With its cover open, a busway switch must refuse to turn ON. A sliding bar, held back by the closed cover, is to step into the path of a finger on the switch's driver.

Positions in mm back from the closed cover's inner face.
- Two fixed plates guide the bar through windows 7.5 wide and 6.6 high, at 2.1 to 4.1 and 31.1 to 33.1.
- A spring, 10.2 inside, surrounds the bar. It pushes forward from the rear plate on a 3 x 14 cross pin, whose rear side lies at 19.
- Travel is 11, ended by the rear plate.
- The driver's axle is 80.1 back and 10 below the bar's axis. The finger runs between radii 39 and 46 and lies 4.5 to 10.5 to one side of that axis. In the same plane is a disc of radius 31.
- The forced finger pushes up with 450 N.
- Yearly need: 1,000.

The closed cover must hold this bar clear of the finger, and 11 mm of travel must bring it into the finger's path. It is laser-cut from 6 mm S355 with the pin hole drilled, then zinc plated.

- The section is 7 x 6 mm. Its diagonal is 9.2 mm, so it passes through the 10.2 mm spring.
- A foot 5 mm thick at the rear end reaches 10.5 mm to the side and covers the finger's whole thickness. With the cover closed it stands between finger and disc, 0.7 to 0.8 mm from each.
- The length follows from the stop: 33.1 + 11 + 5 = 49.1 mm. With the cover open, the foot rests on the rear guide plate, over the finger.
- The pin hole is 17.5 mm from the front, which puts the pin's rear side at 19 mm.
- The finger pushes 7.5 mm off the bar's axis and twists it: 450 x 7.5 / (0.22 x 7 x 6²) = 61 MPa in shear, well below yield.

The model, in OpenSCAD:

```openscad
// Plunger.

$fn = 96;

SHEET = 1.5;
THICK = 6;
COVER_X = -1.6;
GUIDE_X = [2, 33];
PLUNGER_STROKE = 11;
PLUNGER_W = 7;
PLUNGER_FOOT = [5, 14];
PLUNGER_PIN = 17.5;
PLUNGER_L = GUIDE_X[1] + PLUNGER_STROKE + PLUNGER_FOOT[0] - COVER_X - SHEET;

linear_extrude(THICK)
    difference() {
        union() {
            translate([0, -PLUNGER_W / 2])
                square([PLUNGER_L, PLUNGER_W]);
            // with the cover open, the foot lies flat over the driver's finger
            translate([PLUNGER_L, PLUNGER_W / 2] - PLUNGER_FOOT)
                square(PLUNGER_FOOT);
        }
        translate([PLUNGER_PIN, 0])
            circle(d = 3);
    }
```
